Under a feeder's carriage deck, two of these carry an overhanging load back into the upright carriage plate. Plate and deck meet at a right angle, which is your datum. The deck runs out 319 mm from the plate's face. The track passes 222 mm below the deck and must stay clear.

A box beam is screwed to the deck above each part and runs on past the deck's edge. Its M8 screws go in from below, 30 mm to one side of your part's middle plane, and need a key.

The worst load on one side is about 6 kN downward, acting through the beam 614 mm from the plate. The corner between plate and deck already has a weld along it. Two per carriage, 120 a year.

6 kN at 614 mm is 3.7 kN m at the plate, so depth there matters most. A triangular web, 180 mm deep at the plate and 315 mm long under the deck, uses nearly the whole overhang and stays 42 mm above the track.

The snip at the corner leaves 170 mm of that depth on the plate. In 12 mm S235 the web alone takes the moment there with 3.7 × 10⁶ / 57,800 = 64 MPa. Toward the tip it gets shallow, and there the deck and the box beam screwed to it take over the bending.

Both tips end in a blunt 16 mm edge, since a knife edge would burn away in welding. The square corner is snipped by 10 mm to clear the weld that runs through it.

At 12 mm thick it leaves 17 mm beside the M8 screw heads for the key. It is laser-cut, with its long edges broken by 0.3 mm.

The part in CadQuery (millimetres):

```python
"""Gusset. Its origin is the corner between plate and deck; x runs out under the deck and y down the plate.
The square corner is snipped to clear the weld there."""

import cadquery as cq

EDGE_BREAK = 0.3  # on pieces too long to tumble: milled, or brushed by hand
PLATE_T = 12
GUSSET_L, GUSSET_H, GUSSET_TOE = 315, 180, 16

piece = (
    cq.Workplane("XY")
    .polyline([(10, 0), (GUSSET_L, 0), (GUSSET_L, GUSSET_TOE), (GUSSET_TOE, GUSSET_H), (0, GUSSET_H), (0, 10)])
    .close()
    .extrude(PLATE_T)
)
for u, v in [(GUSSET_L, GUSSET_TOE), (GUSSET_TOE, GUSSET_H)]:
    piece = piece.edges(cq.selectors.NearestToPointSelector((u, v, PLATE_T / 2))).fillet(5)

# Both sides of a sheet's long cut edges, and on round their corners
result = piece.faces("|Z").edges().chamfer(EDGE_BREAK)
```
